The face of a toy robot hides a board of red lamps until they light. Heights are from eye level, depths forward from the head's upright axis, in mm.

- Head: turned about that axis, wall 2.2. Outer radius 25.5 at +33.5, 33 at +24, 36.5 at +12, 37.2 at 0, 36.3 at -12, 33.3 at -22 and 27.5 at -29.8. The visor continues this surface.
- Window: half width 26.1 at -29.1, 29.1 at +10 and 25.6 at +29.6; corner radii about 7, 40 and 12. This holds at depth 25; the sides close forwards by 1.2°.
- The visor goes in from behind, before the head is closed.
- It carries the lamp board, 46 × 28, and its mask, together 3.1 thick, front face at depth 20.0. Both have 2.9 holes on the centre line at +9 and -9.
- A push or pull of 70 N must not free or crack it.
- 100,000 a year.

Smoked polycarbonate looks black over a black mask, lets red lamps through and survives knocks that would crack clear polystyrene. Injection moulding gives the domed face in one shot.

The face is 2.0 mm thick and follows the head's curve. Its edge runs back to depth 13.5 as a 1.4 mm rim, which fits the window with 0.1 mm all round and is glued there.

At each side a tab, 16 mm tall, reaches about 3 mm behind the head's wall. A pull on the face therefore ends on the wall. A push inwards is carried by the glue alone, and that has to be tested.

Two 5.4 mm bosses grow from the inside of the face and end at depth 20.0, where the mask rests. A 2.6 × 10 mm tapping screw passes 3.1 mm of mask and board and holds in 6.9 mm of boss. A groove 0.8 mm high and 0.4 mm deep crosses the chin.

CAD program (CadQuery, mm):

```python
"""Visor. Its rim fits the window in the head, and a tab at each side lies behind the wall.

Heights (z) are from the floor here: eye level is z = 360. Depth is y.
"""

import math
import cadquery as cq

WALL, DRAFT, PIN_DRAFT = 2.2, 1.2, 0.6
PILOT_D = 2.05
PILOT_DEEP = 18.5
BOSS_D = 5.4
HEAD = [(0, 401.5), (14, 399.8), (25.5, 393.5), (33, 384), (36.5, 372), (37.2, 360), (36.3, 348), (33.3, 338), (27.5, 330.2), (14, 327)]
VISOR = [(26, 331, 7), (29, 370, 40), (25.5, 389.5, 16)]  # it ends above the chin, whose lip would be too thin to fill
VISOR_RIM_Y, VISOR_RIM_T, VISOR_TAB = 13.5, 1.4, (27.6, 355, 371)  # the tabs: inner x, bottom, top
CHIN_GROOVE = (335, 335.8)
EYE_BOARD_Y = 18.5
EYE_Z = 360
EYE_MASK_T = 1.5
EYE_SCREWS = [(0, EYE_Z - 9), (0, EYE_Z + 9)]


def tan(degrees):
    return math.tan(math.radians(degrees))


def both_sides(half):
    """A whole outline from its right half."""
    return [*half, *((-u, *rest) for u, *rest in reversed(half) if u)]


def oblong(u0, u1, z0, z1, radius=0):
    return [(u0, z0, radius), (u1, z0, radius), (u1, z1, radius), (u0, z1, radius)]


def ring(points, radii):
    """A closed wire through the points, each corner rounded by its radius, or by less where a side is too short for it."""
    stops = []
    for a, b, c, radius in zip(points[-1:] + points, points, points[1:] + points[:1], radii):
        if not radius:
            stops.append((b,))
            continue
        back, on = (a - b).normalized(), (c - b).normalized()
        half = back.getAngle(on) / 2
        run = min(radius / math.tan(half), 0.49 * (a - b).Length, 0.49 * (c - b).Length)
        rise = run * math.tan(half) * (1 / math.sin(half) - 1)
        stops.append((b + back * run, b + (back + on).normalized() * rise, b + on * run))
    edges = []
    for stop, after in zip(stops, stops[1:] + stops[:1]):
        if len(stop) > 1:
            edges.append(cq.Edge.makeThreePointArc(*stop))
        edges.append(cq.Edge.makeLine(stop[-1], after[0]))
    return cq.Wire.assembleEdges(edges)


def grown(corners, by):
    """The counterclockwise, convex outline (u, v, radius) with each side moved outward."""
    out = []
    for a, b, c in zip(corners[-1:] + corners, corners, corners[1:] + corners[:1]):
        m, n = (cq.Vector(q[1] - p[1], p[0] - q[0], 0).normalized() for p, q in ((a, b), (b, c)))
        shift = (m + n) * (by / (1 + m.dot(n)))
        out.append((b[0] + shift.x, b[1] + shift.y, b[2] and max(b[2] + by, 0.3)))
    return out


def prism(corners, low, high, grow=0, draft=DRAFT, true_at=None):
    """A drafted extrusion from y = low to high. It narrows along the pull; with a negative draft it widens."""
    true_at = low if true_at is None else true_at
    wires = []
    for y in (low, high):
        end = grown(corners, grow - (y - true_at) * tan(draft))
        wires.append(ring([cq.Vector(u, y, z) for u, z, _ in end], [c[2] for c in end]))
    return cq.Workplane(obj=cq.Solid.makeLoft(wires, True))


def post(u, z, d, low, high, draft=PIN_DRAFT):
    """A round prism, d across at its low end."""
    radius, height = d / 2, high - low
    cone = cq.Solid.makeCone(radius, radius - height * tan(draft), height, cq.Vector(u, low, z), cq.Vector(0, 1, 0))
    return cq.Workplane(obj=cone)


def pilot(u, z, low):
    return post(u, z, PILOT_D + 0.02, low - 1, low + PILOT_DEEP)


def screw_boss(u, z, low):
    """A boss that stands on the inside of a shell and ends at y = low, with its pilot hole."""
    return post(u, z, BOSS_D, low, 60, -PIN_DRAFT).cut(pilot(u, z, low))


def skull(inset):
    outline = cq.Edge.makeSpline(
        [cq.Vector(r, 0, z) for r, z in HEAD],
        [cq.Vector(1, 0, 0), cq.Vector(-1, 0, -0.12)],
    )
    points = []
    for k in range(17):
        p, t = outline.positionAt(k / 16), outline.tangentAt(k / 16)
        points.append((p.x + t.z * inset, p.z - t.x * inset))
    start, end = outline.tangentAt(0), outline.tangentAt(1)
    return (
        cq.Workplane("XZ")
        .spline(points, tangents=[(start.x, start.z), (end.x, end.z)])
        .lineTo(0, points[-1][1])
        .close()
        .revolve(360, (0, 0), (0, 1))
    )


def visor_window(grow=0):
    return prism(both_sides(VISOR), 6, 45, grow, DRAFT, 25)


x0, z0, z1 = VISOR_TAB
groove = prism(oblong(-40, 40, *CHIN_GROOVE), VISOR_RIM_Y + 2, 40, draft=-PIN_DRAFT, true_at=25).cut(skull(0.4))
tab = skull(WALL + 0.1).intersect(prism(oblong(x0, 40, z0, z1), VISOR_RIM_Y - 1, 40))
behind = cq.Workplane("XY").box(200, VISOR_RIM_Y, 500, centered=(True, False, False))

hollow = skull(WALL - 0.2).intersect(visor_window(-VISOR_RIM_T))
for u, z in EYE_SCREWS:
    hollow = hollow.cut(screw_boss(u, z, EYE_BOARD_Y + EYE_MASK_T))

result = (
    skull(0)
    .intersect(visor_window())
    .cut(groove)
    .union(tab)
    .union(tab.mirror("YZ"))
    .cut(behind)
    .cut(hollow)
)
```
